Water must be kept out of the keyed joint at the outer end of a track drive, and the hub there must be held on its shaft. The hub's flat end is 68 mm across with a 1 mm edge chamfer and a 40 mm bore, its 12 mm keyway reaches 23.3 mm from the axis and is open at the end, and the shaft stops 1 mm below that face with an M10 thread 22 mm deep. The cap turns with the hub in mud, spray and immersion, and 120 are needed a year.

The open keyway is the leak path, so the seal has to lie outside it. The keyway's corners reach 24.1 mm from the axis; a face groove from 26 to 30 mm radius clears them and still has 3 mm of hub face beyond it. At 2.4 mm deep it squeezes a 3 mm O-ring by a fifth.

The cap is a disc turned from 6061-T6 bar and parted off, 68 mm across to match the hub and 9 mm thick, which leaves 6.6 mm behind the groove. One 11 mm hole takes an M10 screw into the shaft. Its outer mouth stays flat instead of countersunk, so a bonded washer can seal under the head. Since the shaft ends 1 mm short, the screw's force goes into the hub. Black anodising protects the aluminium, and a 2 mm chamfer breaks the exposed edge.

CAD program (CadQuery, mm):

```python
"""Shaft cap."""

import cadquery as cq

CLEAR = {3: 3.4, 4: 4.5, 5: 5.5, 6: 6.6, 8: 9, 10: 11, 12: 13.5, 16: 18}  # ISO 273 medium, but M16 is 0.5 wider
FACE_GROOVE_W = 4
GROOVE_DEEP = 2.4
PIVOT_CAP_T = 9
HUB_BOSS_D = 68
HUB_FACE_SEAL = 52


def face_groove(bore, z):
    """The groove of an O-ring in a face that looks toward -z."""
    return (
        cq.Workplane("XY", origin=(0, 0, z))
        .circle(bore / 2 + FACE_GROOVE_W)
        .circle(bore / 2)
        .extrude(GROOVE_DEEP)
    )


cap = (
    cq.Workplane("XY")
    .circle(HUB_BOSS_D / 2)
    .extrude(PIVOT_CAP_T)
    .faces("<Z").edges().chamfer(0.5)
    .faces(">Z").edges().chamfer(2)
    .cut(face_groove(HUB_FACE_SEAL, 0))
    .faces(">Z").workplane(origin=(0, 0, PIVOT_CAP_T))
    .hole(CLEAR[10])
)

result = cap
```
